A grit hopper is emptied through a flap under its square mouth. I need the piece that carries the flap's pivot on the front of the mouth. The pivot is a level M5 × 50 screw with a lock nut 6.2 mm high; its axis lies 9.7 mm in front of the steel wall. On it turns the flap's knuckle, 38 mm long and 7.8 across, between two wave washers, pressed to 0.6 mm each so that the flap stays where it is put. With the flap shut, its wall becomes wider than the knuckle from 11 mm below the axis; opened, it swings down, forward and up. The wall is flat for 38 mm to each side, 15 mm below the axis and 30 above. If all 180 N of grit bore on the flap, half would hang here: 90 N. Dusty place. 3,000 a year.

Two ears on a common base hold the screw at both ends and keep it square. The bracket is a small U of 1.2 mm DC01 steel, laser cut and folded, then spot welded to the mouth's wall and powder coated with it.

The ears stand 39.2 mm apart: 38 for the knuckle and 0.6 for each washer. Thin ears give a little, so the lock nut can draw them onto the washers and set the friction. Over the ears it measures 41.6 mm, which leaves the 50 mm screw enough thread for the nut. The holes are 5.5 mm.

The ears are 16 mm high, 8 to each side of the axis. That ends 3 mm above the flap's wide wall, and their rounded tips keep clear of it as it swings.

Each ear takes 45 N at 8.5 mm from the base: 383 N·mm on 1.2 × 16² / 6 = 51 mm³, or 7.5 MPa.

The part in CadQuery (millimetres):

```python
"""Pivot bracket, lying on its back: z points forward from the mouth's wall, y points up.

z = 0 is the front of the base, so the wall lies at z = -SHEET. Only FLAP_PIVOT is in the
cabinet's axes: y to the rear from the middle of the mouth, z up from the ground.
"""

import cadquery as cq

SHEET = 1.2
BEND = 2 * SHEET  # what a square bend takes off a panel's edge
MOUTH = 42
FLAP_FRONT = 49
KNUCKLE_L, KNUCKLE_R, EAR_R, WAVE_GAP = 38, 2.7, 8, 0.6  # wave washers, pressed to WAVE_GAP, make the flap stiff to turn
EAR_X = KNUCKLE_L / 2 + WAVE_GAP + SHEET
FLAP_PIVOT = cq.Vector(0, -FLAP_FRONT - KNUCKLE_R, 412)

reach = -FLAP_PIVOT.y - MOUTH - BEND
pivot_z = SHEET + reach
top = pivot_z + EAR_R

# the room between the ears, with the inside radius of the bends
inside = (
    cq.Workplane("XY")
    .box(2 * (EAR_X - SHEET), 2 * EAR_R, top + SHEET, centered=(True, True, False))
    .edges("|Y and <Z")
    .fillet(SHEET)
)

pivot_hole = (
    cq.Workplane("YZ", origin=(0, 0, pivot_z))
    .circle(5.5 / 2)
    .extrude(EAR_X + SHEET, both=True)
)

bracket = (
    cq.Workplane("XY", origin=(0, 0, -SHEET))
    .box(2 * EAR_X, 2 * EAR_R, top + SHEET, centered=(True, True, False))
    .edges("|Y and <Z")
    .fillet(BEND)
    .cut(inside)
    .edges("|X and >Z")
    .fillet(EAR_R - 0.5)
    .cut(pivot_hole)
)

result = bracket
```
